- Holds four plugs in the rear end of a servo motor, where the robot's harness is plugged in by hand.
- Plug bodies: power 23.8 x 7.1 mm, brake 12.4 x 7.1, signal 26.2 x 5.6, thermistor 9.4 x 5.6.
- Each enters from below, stops on a collar and latches over a 2 mm panel. Its latch arms, 3.2 mm wide, stand 2 mm out at both ends.
- Rests on two posts with M4 threads, at (-33, 33) and (33, 33) from the shaft's axis.
- Room: between a boss 56 mm across and a bore 110 mm across, both on the axis. The lower half is taken by wiring.
- A plug must not fit another's place.
- About 130 °C.
- 3,000 a year.

The latches call for a 2 mm panel, and nothing needs to stand up from it, so the plate is a flat laser-cut blank of galvanised DX51D.

Its outline is a piece of a ring, from radius 29.5 to 54.5, which clears the boss by 1.5 mm and the bore by 0.5. It is cut off at 40 mm to each side and 26 mm above the axis, to leave the lower half to the wiring.

Four plugs in one row would not fit between the posts, so there are two rows: power and thermistor 44.5 mm above the axis, brake and signal at 34.5. Every web between windows, or out to an edge, is 2 mm or more.

Each window is 0.3 mm larger than its plug's body, with a notch at each end for the latch. The close fit locates the plug. A small plug can enter a larger window, but its latches don't reach both ends there and it stays loose, so each plug is held only in its own. Two 4.5 mm holes take the M4 screws.

The model, in build123d:

```python
"""Plug plate."""

from build123d import *

SIDE = 130  # the motor's width; here just a height that reaches past the top of the plate
THREADS = {4: (0.7, 3.3, 4.5), 5: (0.8, 4.2, 5.5), 6: (1, 5, 6.6), 8: (1.25, 6.8, 9)}
REAR_ROOM_D = 111
BOSS_D = 55  # round bearing and resolver
POSTS_AT = ((-33, 33), (33, 33))
PLUG_PLATE_T = 2
PLUG_PLAY = 0.3
LATCH_W = 3.2
LATCH_T = 1
LATCH_GAP = 1
POWER_PLUG, THERMISTOR_PLUG = ((-8, 44.5), 4, 5.7), ((15, 44.5), 2, 4.2)  # place, contacts, pitch; no two plugs are alike
BRAKE_PLUG, SIGNAL_PLUG = ((-17.5, 34.5), 2, 5.7), ((9, 34.5), 6, 4.2)


def plug_size(plug):
    """Width and height of its body."""
    _, count, pitch = plug
    return count * pitch + 1, pitch + 1.4


def plug_plate_outline():
    with BuildSketch() as outline:
        Circle(REAR_ROOM_D / 2 - 1)
        Circle(BOSS_D / 2 + 2, mode=Mode.SUBTRACT)
        with Locations((0, POSTS_AT[0][1] - 7)):
            Rectangle(2 * POSTS_AT[1][0] + 14, SIDE, align=(Align.CENTER, Align.MIN), mode=Mode.INTERSECT)
        fillet(outline.vertices(), 3)
        with Locations(*POSTS_AT):
            Circle(THREADS[4][2] / 2, mode=Mode.SUBTRACT)
        for plug in (POWER_PLUG, THERMISTOR_PLUG, BRAKE_PLUG, SIGNAL_PLUG):  # each window holds the plug's body, and has a notch for each latch
            width, height = (size + PLUG_PLAY for size in plug_size(plug))
            with Locations(plug[0]):
                RectangleRounded(width, height, 0.3, mode=Mode.SUBTRACT)
                RectangleRounded(width + 2 * (LATCH_GAP + LATCH_T), LATCH_W + 2 * PLUG_PLAY, 0.3, mode=Mode.SUBTRACT)
    return outline.sketch


with BuildPart() as plate:
    extrude(plug_plate_outline(), amount=PLUG_PLATE_T)

result = plate.part
```
